Four small laser sensors watch for stairs round a robot. Each needs a holder that aims it at the floor ahead.
- Datum: a point on top of a 3 mm floor plate, 264 mm above the ground. Forward is the way the sensor looks.
- The plate has two M3 threads, 24 mm apart, 13 mm behind the datum, and a slot 20 mm wide from 19 to 59 mm ahead of it.
- The beam points 25 degrees down and crosses the plate's top 41 mm ahead. The sensor's nose may dip into the slot.
- Sensor: 12 g, 16 x 16 x 26 mm, with 3 mm ears holed for M3 at 26 mm; a 9 mm plug boss sticks out of its back.
- The aim must survive trolley knocks and a change of sensor.
- 1,200 a year.

One degree of error moves the spot on the ground by about 27 mm, so the angle has to be built in, not set by hand. A strip of 3 mm aluminium, 40 mm wide, is laser-cut and bent once, with its tab leaning 25 degrees forward of upright. The sensor lies flat on the tab's front and looks 25 degrees down.

Its centre sits 16 mm up the tab. That puts the beam's axis 15.4 mm above the plate at the tab's face. The beam leaves the nose 4.4 mm above the plate, and it crosses the plate's top 41 mm ahead, inside the slot.

The sensor's two holes are tapped M3 in the tab. The 3 mm sheet gives six turns of thread, and nobody has to hold nuts behind a plugged-in sensor. A 10 mm hole between them passes the plug boss. The foot has two 3.4 mm holes, far enough behind the 4 mm bend for the screw heads to lie flat.

The part in CadQuery (millimetres):

```python
"""Drop bracket. The origin is the brief's datum; x points forward, y up and z across the strip, so that REAR means upward here."""

import math
import cadquery as cq

BOTH = (-1, 1)
CLEAR = {3: 3.4, 4: 4.5, 5: 5.5, 6: 6.6, 8: 9}
BEND_R3 = 4
DROP_DIP = 25
DROP_T, DROP_W, DROP_FOOT, DROP_TAB, DROP_SEAT, DROP_SOCKET_D = 3, 40, 20, 27, 16, 10

DIP_SIN, DIP_COS = math.sin(math.radians(DROP_DIP)), math.cos(math.radians(DROP_DIP))


def on_tab(x, y):
    """A point of the section, given across and along the leaning tab."""
    return x * DIP_COS + y * DIP_SIN, DROP_T / 2 - x * DIP_SIN + y * DIP_COS


# from the corner of the middle line to the ends of the bend
reach = (BEND_R3 + DROP_T / 2) * math.tan(math.radians(90 - DROP_DIP) / 2)

# The section of the bent sheet
part = (
    cq.Workplane("XY")
    .moveTo(-DROP_FOOT, 0)
    .lineTo(-reach, 0)
    .tangentArcPoint(on_tab(DROP_T / 2, reach), relative=False)
    .lineTo(*on_tab(DROP_T / 2, DROP_TAB))
    .lineTo(*on_tab(-DROP_T / 2, DROP_TAB))
    .lineTo(*on_tab(-DROP_T / 2, reach))
    .tangentArcPoint((-reach, DROP_T), relative=False)
    .lineTo(-DROP_FOOT, DROP_T)
    .close()
    .extrude(DROP_W / 2, both=True)
)

# Socket hole and M3 threads, square to the tab's front
DROP_PLACE = cq.Plane(
    origin=(*on_tab(DROP_T / 2, DROP_SEAT), 0),
    xDir=(0, 0, -1),
    normal=(DIP_COS, -DIP_SIN, 0),
)
part = part.copyWorkplane(cq.Workplane(DROP_PLACE)).pushPoints([(0, 0)]).hole(DROP_SOCKET_D)
part = (
    part.copyWorkplane(cq.Workplane(DROP_PLACE))
    .pushPoints([(way * 26 / 2, 0) for way in BOTH])
    .hole(3)
)

# Screw holes in the foot
part = (
    part.copyWorkplane(cq.Workplane("XZ"))
    .pushPoints([(-13, way * 12) for way in BOTH])
    .hole(CLEAR[3])
)

result = part
```
